- Work surface of a robot station; everything on it must stay in place.
- Coordinates (x, y) in mm from the robot cabinet's middle.
- Two beams along y, at x -1000 and -650, end at y ±245. Their M6 screws: y -150 and 100.
- Posts, 30 square, rise past it at (-1000, ±260).
- Side shelf, reaching y 500: M6 at x -952 and -775, y 292 and 485.
- End blocks, M6 from below: x -692 and -656.5, y 300 and 344.
- Rail: M6 at (-957, -268) and (-837, -268).
- Nests, M4, centre and screw offsets: (-685, -223) ±(38, -38); (-744, -8) and (-744, 170) ±(41, -41); (-660, 22) ±(17, -17); (-930, 105) ±(47, -77); (-861, -192), (-842, -10) and (-830, 172) at ±8, ±11.
- People lean on any edge: 200 N.
- 20 a year.

The top carries nests that robots find again and again, so it has to be flat, stiff and full of threads. A 10 mm plate of 6061-T6 gives an M6 screw 10 mm of thread without inserts. Laser cutting makes the outline, and the holes are drilled and tapped in a jig.

The plate measures 383 x 805 mm. Two corners are cut back to let the posts pass with 1 mm of air, or 0.8 mm where the cut's 3 mm inner radius faces the post's 1 mm chamfer. On the shelf's side it runs on to y = 500, under the shelf's outer rail.

That side overhangs the beams by 255 mm and decides the thickness. There the plate is 352 mm wide: 200 × 255 / (352 × 10² / 6) = 9 MPa, and it sinks by about 1 mm.

The end blocks are screwed from below, so their holes are plain, 6.6 mm wide. Four more M4 threads are spare. The edges are broken for people's forearms, and the plate is painted.

CAD program (OpenSCAD, mm):

```openscad
// Table top.

$fn = 96;

PROFILE = 30;
TABLE_T = 10;
TABLE_X = [-1000, -650];
TABLE_Y = 260;
SHELF_X = [-1012, -715];
SHELF_Y = [292, 485];
TABLE_BACK = -632;
END_BLOCK_Y = 322;
END_BLOCK_SCREWS = [-22, 22];
END_BLOCKS = [[SHELF_X[1] + 4, 38], [SHELF_X[1] + 42.5, 32]];  // x of the face, thickness
FENCE_AT = [-982, -268];
FENCE_BOLTS = [25, 145];
FIXTURE = [92, 92];
TRAY = [98, 98];
PIN_NEST = [50, 50];
GAUGE_BLOCK = [30, 36];
TRAYS = [[-744, -8], [-744, 170]];
GAUGE_BLOCKS = [[-861, -192], [-842, -10], [-830, 172]];
PIN_NEST_AT = [-660, 22];
WHITE_PLATE = [110, 170];
WHITE_PLATE_AT = [-930, 105];
TABLE_TAPS = [[-785, -143], [-650, -60], [-642, 195], [-700, -285]];
CLEARANCE = 6.6;  // for an M6 screw
CORNER = 3;

TABLE_WIDE = 2 * TABLE_Y - PROFILE;
TOP_SCREWS_Y = [-150, 100];
SHELF_LEN = SHELF_X[1] - SHELF_X[0];
SHELF_BOLTS = [60, SHELF_LEN - 60];

FIXTURE_AT = [-685, -223];  // under the near gripper
NESTS = [
    [FIXTURE, [FIXTURE_AT]],
    [TRAY, TRAYS],
    [PIN_NEST, [PIN_NEST_AT]],
    [GAUGE_BLOCK, GAUGE_BLOCKS],
    [WHITE_PLATE, [WHITE_PLATE_AT]]
];

front = TABLE_X[0] - PROFILE / 2;
inner = TABLE_X[0] + PROFILE / 2 + 1;
back = TABLE_BACK;
post = TABLE_WIDE / 2 - 1;
far = SHELF_Y[1] + PROFILE / 2;

// Gauge blocks have a screw in each corner, the other nests in two opposite ones.
function nest_screws(size) =
    size == GAUGE_BLOCK
        ? [for (u = [-1, 1], v = [-1, 1]) [u * (size[0] / 2 - 7), v * (size[1] / 2 - 7)]]
        : [for (s = [-1, 1]) [s * (size[0] / 2 - 8), -s * (size[1] / 2 - 8)]];

module drill(d, places) {
    for (p = places)
        translate(p) circle(d = d);
}

module outline() {
    // rounds the outer and the inner corners
    offset(r = -CORNER) offset(r = 2 * CORNER) offset(delta = -CORNER)
        polygon([
            [inner, -305], [back, -305], [back, far], [inner, far],
            [inner, post], [front, post], [front, -post], [inner, -post]
        ]);
}

module table_holes() {
    // threads are drawn at their major diameter
    for (nest = NESTS, at = nest[1])
        translate(at) drill(4, nest_screws(nest[0]));
    drill(6, [for (x = TABLE_X, y = TOP_SCREWS_Y) [x, y]]);
    drill(6, [for (u = SHELF_BOLTS, y = SHELF_Y) [SHELF_X[0] + u, y]]);
    drill(CLEARANCE, [for (b = END_BLOCKS, y = END_BLOCK_SCREWS) [b[0] + b[1] / 2, END_BLOCK_Y + y]]);
    drill(6, [for (u = FENCE_BOLTS) [FENCE_AT[0] + u, FENCE_AT[1]]]);
    drill(4, TABLE_TAPS);
}

linear_extrude(height = TABLE_T)
    difference() {
        outline();
        table_holes();
    }
```
